We need the wall that carries one wheel drive on the front hull of a radio-controlled carrier. Datum: wheel axis, x to the nose, y up.

- Body joints, all welded: 4 mm floor at y = 0 to 4, from x = -290 to 210; folded flank at x = -290; sloping panel from (210, 4) to (300, 270); belt rim at y = 270. A half-round shell, 110 mm inside radius and 4 mm thick, hangs below the floor about the axis. Cross ribs meet the inside at x = ±114.
- Inside: a gear case with M10 threads, six on a 192 mm circle (first on x) and two at (±50, 150), and 10 mm dowels at (±66, 108). It holds fluid grease and is open toward the plate, which closes it with flange sealant.
- Outside: a bearing housing, also put on with flange sealant, whose 168 mm spigot passes through and centres in the gear case.

The wheel puts 6.3 kN on it, 184 mm outboard, and up to half of that sideways at the ground, 375 mm below the axis. Outdoors, mud. 60 a year, for both sides of the hull.

The wheel's leverage rules here: 6.3 kN × 184 mm + 3.15 kN × 375 mm = 2.3 kN m enters through the six screws, about 8 kN on the worst one. I use 8 mm S355, twice the floor's thickness, laser-cut flat and painted after welding. The faces under the gear case and the bearing housing are masked: paint there would creep and slacken the screws that carry the wheel. The flange sealant keeps rust out of the joint.

The outline follows the floor, flank, sloping panel and rim. Below the floor it ends in a lobe of 114 mm radius, which closes the half-round shell and is flush with its outside.

The spigot centres in the gear case, so the plate only has to clear it. A 169 mm hole does that, and nothing needs boring after welding. The screw holes are 11 mm. The dowel holes are 10.3 mm, tight enough to place the case. Between the large hole and the screw holes 6 mm of steel remains, and 12.5 mm outside them.

With no bends and no countersinks, the same plate turns to suit either side.

The part in FreeCAD (millimetres):

```python
"""Front side plate."""

import math
import FreeCAD as App
import Part
from FreeCAD import Vector

AXLE_Z = 375
SKIN = 4
SIDE_T = 8
HALF_WIDTH = 508
BELT_Z = 645
REAR_BELT = [(-508, 264), (-264, HALF_WIDTH), (172, HALF_WIDTH), (416, 264)]
FRONT_BELT = [(-593, 295), (-290, HALF_WIDTH), (300, HALF_WIDTH), (640, 264)]
BELTS = {"rear": REAR_BELT, "front": FRONT_BELT}
KNEE_X = {"rear": 118, "front": 210}  # where the floor leaves the side plate
POD_R = 110
CASE_SCREW_AT, CASE_DOWEL_AT, CASE_DOWEL = (50, 150), (66, 108), (10, 14)  # they hold the gear case until the bearing housing is on; the dowel's diameter and its depth in the case
SPIGOT_D = 168
HOUSING_PCD = 192


def polar(r, degrees):
    return (r * math.cos(math.radians(degrees)), r * math.sin(math.radians(degrees)))


def bolt_circle(pcd, count, first=0):
    return [polar(pcd / 2, first + 360 * k / count) for k in range(count)]


def holes(piece, d, spots, low, high):
    """Plain holes in the piece, between two heights above the XY plane."""
    return piece.cut([Part.makeCylinder(d / 2, high - low, Vector(x, y, low)) for x, y in spots])


HOUSING_BOLTS = bolt_circle(HOUSING_PCD, 6)
CASE_SCREWS, CASE_DOWELS = ([(x, y), (-x, y)] for x, y in (CASE_SCREW_AT, CASE_DOWEL_AT))
hull = "front"

(first, _), (last, _) = BELTS[hull][1:3]
top, knee = BELT_Z - AXLE_Z, KNEE_X[hull]
pod = POD_R + SKIN
outline = Part.makePolygon([
    Vector(pod, 0, 0),
    Vector(knee, 0, 0),
    Vector(knee, SKIN, 0),
    Vector(last, top, 0),
    Vector(first, top, 0),
    Vector(first, 0, 0),
    Vector(-pod, 0, 0),
])
pod_arc = Part.Arc(Vector(-pod, 0, 0), Vector(0, -pod, 0), Vector(pod, 0, 0)).toShape()
side = Part.Face(Part.Wire(outline.Edges + [pod_arc])).extrude(Vector(0, 0, SIDE_T))
side = holes(side, SPIGOT_D + 1, [(0, 0)], 0, SIDE_T)
side = holes(side, 11, HOUSING_BOLTS + CASE_SCREWS, 0, SIDE_T)
side = holes(side, CASE_DOWEL[0] + 0.3, CASE_DOWELS, 0, SIDE_T)

result = side
Part.show(result)
```
